An arm is needed on the back of a press's moving head slide. It does two jobs: it holds the upper end of a spring, and it picks up a second slide near the top of the stroke.

Measured from the head slide's back face:
- two M6 threads in that face, 23 mm either side of centre;
- the axis of an M8 lifting screw at 14 mm, which must slide freely through the arm until its head is caught;
- the axis of an M14 spring adjusting screw at 66 mm, locked by a nut above and a nut below.

Guide carriages beside the arm leave 66 mm between them for the first 28 mm. Beyond that it passes through a window 70 mm wide. The spring pushes up with at most 17 N, and the lifted slide weighs 3.7 kg. Speed is 150 mm/s. Ten a year, indoors.

Two screws 46 mm apart and a long reach through the window suggest a tee. The foot is 64 mm wide, 1 mm clear of the carriages on each side, and 12 mm deep. The stem is 24 mm wide and reaches back 80 mm.

The spring's force is small: 17 N acting 54 mm behind the foot stresses the 24 x 15 mm stem by about 1 MPa. The pick-up is the hard load. If only the lifting screw gave, at about 80 kN/mm for 130 mm of M8, catching 3.7 kg at 150 mm/s would jolt the arm with 0.15 x √(80,000,000 x 3.7) = 2600 N. That acts 2 mm behind the foot and puts about 6 MPa of bending and 7 MPa of shear into the stem, which is little for C45. It also tips the foot with 2.6 kN x 14 mm = 36 Nm. Two M6 screws of class 8.8, tightened to 9 kN each, hold 2.7 kN by friction at 0.15, and the joint opens only at 18 kN x 15/6 mm = 45 Nm. So the threads decide the size. The 15 mm height gives the M14 screw a little over one diameter, and 24 mm of width leaves 5 mm of steel on each side of it. The lifting screw runs in a 9 mm clearance hole.

I mill the tee from C45 flat bar. The inner corners have a 5.5 mm radius, which suits an end mill and stops 0.5 mm short of the M6 screws' 10 mm heads.

The model, in CadQuery:

```python
"""Ram lug. y runs to the back, with the head slide's back face at y = 62; the arm's underside is z = 0."""

import cadquery as cq

CLEAR = {2.5: 2.7, 3: 3.4, 4: 4.5, 5: 5.5, 6: 6.6, 8: 9, 10: 11, 16: 17.5}
WALL_Y = 90
CARRIAGE_TALL = 28
HEAD_T = 15
HEAD_BACK = WALL_Y - CARRIAGE_TALL
HEAD_SCREW_X = 23
LUG_W, LUG_WING, LUG_BACK, SPRING_Y, LIFT_Y = 24, 64, 142, 128, 76
LUG_FOOT = 12


def lug():
    """A tee that reaches back through the window."""
    r = 5.5
    wing, stem, shoulder = LUG_WING / 2, LUG_W / 2, HEAD_BACK + LUG_FOOT
    return (
        cq.Workplane("XY")
        .moveTo(-wing, HEAD_BACK)
        .lineTo(wing, HEAD_BACK)
        .lineTo(wing, shoulder)
        .lineTo(stem + r, shoulder)
        .tangentArcPoint((-r, r))
        .lineTo(stem, LUG_BACK)
        .lineTo(-stem, LUG_BACK)
        .lineTo(-stem, shoulder + r)
        .tangentArcPoint((-r, -r))
        .lineTo(-wing, shoulder)
        .close()
        .extrude(HEAD_T)
        .faces("<Y")
        .workplane(origin=(0, HEAD_BACK, HEAD_T / 2))
        .pushPoints([(-HEAD_SCREW_X, 0), (HEAD_SCREW_X, 0)])
        .hole(CLEAR[6], LUG_FOOT)
    )


tee = (
    lug()
    .faces(">Z")
    .workplane(origin=(0, 0, HEAD_T))
    .pushPoints([(0, SPRING_Y)])
    .hole(14)  # thread at its major diameter
    .faces(">Z")
    .workplane(origin=(0, 0, HEAD_T))
    .pushPoints([(0, LIFT_Y)])
    .hole(CLEAR[8])
)

result = tee
```
